This is the radio-side half of a coaxial surge arrester clamped to an earthed wall. Distances run from the wall's face toward the plug.

- The wall has a 16.1 mm hole. An O-ring, 15.6 x 1.78 mm, lies round a 15.8 mm shank and needs 15 to 25 % squeeze.
- The other half has an M16 x 0.75 male thread, full from 1.7 to 5.8 mm, and a butt face at 6.3 mm. The thread carries about 8 kN.
- A gas tube, 8.6 mm across, ends at 6.2 mm.
- An insulator, 7.85 x 6 mm with a nose 6.9 x 2 mm, starts at 6.3 mm.
- N plug: reference plane at 23.5 mm, gasket shoulder 10.11 to 10.46 mm behind it. The outer contact enters an 8.03 mm bore; the 50 ohm line is 7.0 mm inside.
- A coupling nut with a 16.1 mm bore starts at 9 mm. A split ring, 17 mm outside, 0.9 wide and 0.6 thick, at 11.2 mm, holds it against 445 N.
- Outdoors; 26 mm circle; 10,000 a year.

The part seals, earths and carries the nut's pull, so I turn it from brass C360 bar, working from both ends, and nickel plate it.

The 22.8 mm flange has an open counterbore, 20.1 mm wide and 1.4 mm deep, which squeezes the O-ring by 21 % before metal meets metal. About 80 mm² of flange face is left for the surge current. Behind the counterbore comes the M16 thread, with a 16.2 mm relief so that the tool can run out before the butt face.

The 7.8 mm seat grips the insulator by 0.05 mm and ends in a step to the 7.0 mm line. The outer contact is 8.0 mm across.

The 16.0 mm head guides the nut. Its groove is 14.1 mm at the root: the ring, closed to 16.1 mm, is 14.3 mm inside and so sinks in while the nut passes. A ramp from 15.0 to 16.0 mm opens the ring during fitting.

CAD program (CadQuery, mm):

```python
"""Plug body. z runs toward the plug from the far end of the other half; the wall's face is at z = 24.5."""

import math
import cadquery as cq

LINE_D = 7.0
LENGTH = 49
PLANE_AT = LENGTH - 1.0  # the plug's reference plane
SHOULDER_AT = PLANE_AT - 10.3
OUTER_CONTACT_D = 8.0
MOUTH_D = 16.1
EDGE, FINE_EDGE = 0.3, 0.15
JOINT_D = 16
JOINT_AT = 30.8
RELIEF_D = 16.2
RELIEF_L = 1.2
FLANGE_AT, FLANGE_D, FLANGE_L, FLANGE_CHAMFER = 24.5, 22.8, 8.3, 2.5
RECESS_D, RECESS_L = 20.1, 1.4
RECESS_AT, RELIEF_AT = FLANGE_AT + RECESS_L, JOINT_AT - RELIEF_L
NECK_D = 12.4
HEAD_AT, HEAD_D = 33.8, MOUTH_D - 0.1
RING_AT = 35.7
RING_W = 0.9
RING_T = 0.6
RING_PLAY, RAMP_H, RAMP_L = 0.1, 0.5, 0.9  # the head's ramp opens the ring
RING_GROOVE_W = RING_T + 2 * RING_PLAY
RING_ROOT_D = HEAD_D - 2 * RING_W - RING_PLAY  # the ring sinks below the head while the nut passes
INSULATOR_SEAT_D = 7.8
INSULATOR_SEAT_L = 6


def seat(d, mouth, floor):
    """The outline of a bore with its lead-in."""
    return [(d + 2 * FINE_EDGE, mouth), (d, mouth + math.copysign(EDGE, floor - mouth)), (d, floor)]


NECK_AT = FLANGE_AT + FLANGE_L
FLANGE_OUTSIDE = [(FLANGE_D - 2 * FINE_EDGE, FLANGE_AT), (FLANGE_D, FLANGE_AT + FINE_EDGE),
                  (FLANGE_D, NECK_AT - FLANGE_CHAMFER), (FLANGE_D - 2 * FLANGE_CHAMFER, NECK_AT)]
PLUG_NOSE = [(HEAD_D, SHOULDER_AT - RAMP_L), (HEAD_D - 2 * RAMP_H, SHOULDER_AT), (OUTER_CONTACT_D, SHOULDER_AT),
             (OUTER_CONTACT_D, PLANE_AT - EDGE), (OUTER_CONTACT_D - 2 * FINE_EDGE, PLANE_AT)]
PLUG_RECESS = [(RECESS_D, FLANGE_AT), (RECESS_D, RECESS_AT), (JOINT_D, RECESS_AT)]
PLUG_RELIEF = [(JOINT_D, RELIEF_AT), (RELIEF_D, RELIEF_AT), (RELIEF_D, JOINT_AT)]
PLUG_SEAT = [*seat(INSULATOR_SEAT_D, JOINT_AT, JOINT_AT + INSULATOR_SEAT_L), (LINE_D, JOINT_AT + INSULATOR_SEAT_L)]


def turned(outline):
    """The solid of revolution of a closed (diameter, z) outline."""
    return (
        cq.Workplane("XZ")
        .polyline([(d / 2, z) for d, z in outline])
        .close()
        .revolve(360, (0, 0), (0, 1))
    )


def annulus(bore, outside, z, length):
    return turned([(bore, z), (outside, z), (outside, z + length), (bore, z + length)])


# The flange is on this half, so that the O-ring's groove is an open counterbore
neck = [(NECK_D, NECK_AT), (NECK_D, HEAD_AT), (HEAD_D, HEAD_AT)]
body = turned(FLANGE_OUTSIDE + neck + PLUG_NOSE + [(LINE_D, PLANE_AT)] + (PLUG_RECESS + PLUG_RELIEF + PLUG_SEAT)[::-1])
body = body.cut(annulus(RING_ROOT_D, HEAD_D, RING_AT - RING_PLAY, RING_GROOVE_W))

result = body
```
